- Holds a machine's emergency stop box and the arm of its touch screen beside the cabinet's right front post.
- Datum: x to the right from the post's outer side, depth back from its front face, heights from the floor, in mm.
- Post: M5 threads in its side, 11 deep from the front, at heights 541, 616 and 691. A cover lies on the same side from depth 30 on.
- Box and arm stand on an upright face at depth 26, and are screwed on from behind.
- Stop box: centre at x 68, height 687; four M4 threads, 40 apart across and 54 in height. Its socket, 16 in diameter, points backward through the bracket.
- Arm: M6 threads at x 68, heights 546 and 633.
- Arm and screen weigh about 4 kg. A hand may push the screen's far edge back with 100 N, 397 from the post.
- Indoors. Needed: 30 a year.

A push on the screen's edge is the hard case, because it bends the sheet across its thin side. At the bend, 390 from the hand, a section 196 high and 4 thick sees 100 x 390 / (196 x 4² / 6) = 75 MPa. S235 bears 235.

One laser-cut sheet with a single bend does the job: a face 110 wide, and a foot that reaches 30 along the post. The foot points forward, because the cover takes the post's side behind it. Three 6.6 holes for M5 screws let the bracket be set upright.

The face has two 6.6 holes for the arm and four of 4.5 for the stop box. An 18 hole lets the box's socket through, so its cable plugs in from behind.

One weak spot: the box's upper two screws fall on the bracket's top edge, at 714, so their holes are half-round notches. The lower two have whole holes. Eight more of height would close the notches.

The model, in CadQuery:

```python
"""Screen bracket.

In the model, x runs right from the post's outer side, y up from height 616, z forward from depth 30.
The constants give x and y from the cabinet's middle, y toward the back, and z from the floor.
"""

import cadquery as cq

SIDES = (-1, 1)
CLEAR = {3: 3.4, 4: 4.5, 5: 5.5, 6: 6.6, 8: 9}
CAB_X = 450
BRACKET_Y, BRACKET_Z, BRACKET_W, BRACKET_H, BRACKET_T = -304, 616, 110, 196, 4
BRACKET_SCREWS = [(-319, BRACKET_Z + z) for z in (-75, 0, 75)]
BUTTON_X, BUTTON_Z, BUTTON_HOLES = 518, 687, (40, 54)
SWING_Z = 601
ARM_HOLES = (-55, 32)


def grid(w, h, x=0, y=0):
    return [(x + a * w / 2, y + b * h / 2) for a in SIDES for b in SIDES]


BUTTON_SCREWS = grid(*BUTTON_HOLES, BUTTON_X, BUTTON_Z)
ARM_SCREWS = [(BUTTON_X, SWING_Z + z) for z in ARM_HOLES]

t = BRACKET_T
leg = 22

# A flange bent up, with an inside radius of t, from the edge of a sheet that lies on z = 0.
bracket = (
    cq.Workplane("XZ")
    .moveTo(BRACKET_W, 0)
    .lineTo(2 * t, 0)
    .tangentArcPoint((0, 2 * t), relative=False)
    .lineTo(0, 2 * t + leg)
    .lineTo(t, 2 * t + leg)
    .lineTo(t, 2 * t)
    .tangentArcPoint((2 * t, t), relative=False)
    .lineTo(BRACKET_W, t)
    .close()
    .extrude(BRACKET_H / 2, both=True)
)

bracket = (
    bracket.copyWorkplane(cq.Workplane("XY"))
    .pushPoints([(x - CAB_X, z - BRACKET_Z) for x, z in BUTTON_SCREWS])
    .circle(CLEAR[4] / 2)
    .cutBlind(t)
    .copyWorkplane(cq.Workplane("XY"))
    .pushPoints([(x - CAB_X, z - BRACKET_Z) for x, z in ARM_SCREWS])
    .circle(CLEAR[6] / 2)
    .cutBlind(t)
    .copyWorkplane(cq.Workplane("XY"))
    .pushPoints([(BUTTON_X - CAB_X, BUTTON_Z - BRACKET_Z)])
    .circle(18 / 2)
    .cutBlind(t)
    .copyWorkplane(cq.Workplane("YZ"))
    .pushPoints([(z - BRACKET_Z, BRACKET_Y + t - y) for y, z in BRACKET_SCREWS])
    .circle(CLEAR[6] / 2)
    .cutBlind(t)
)

result = bracket
```
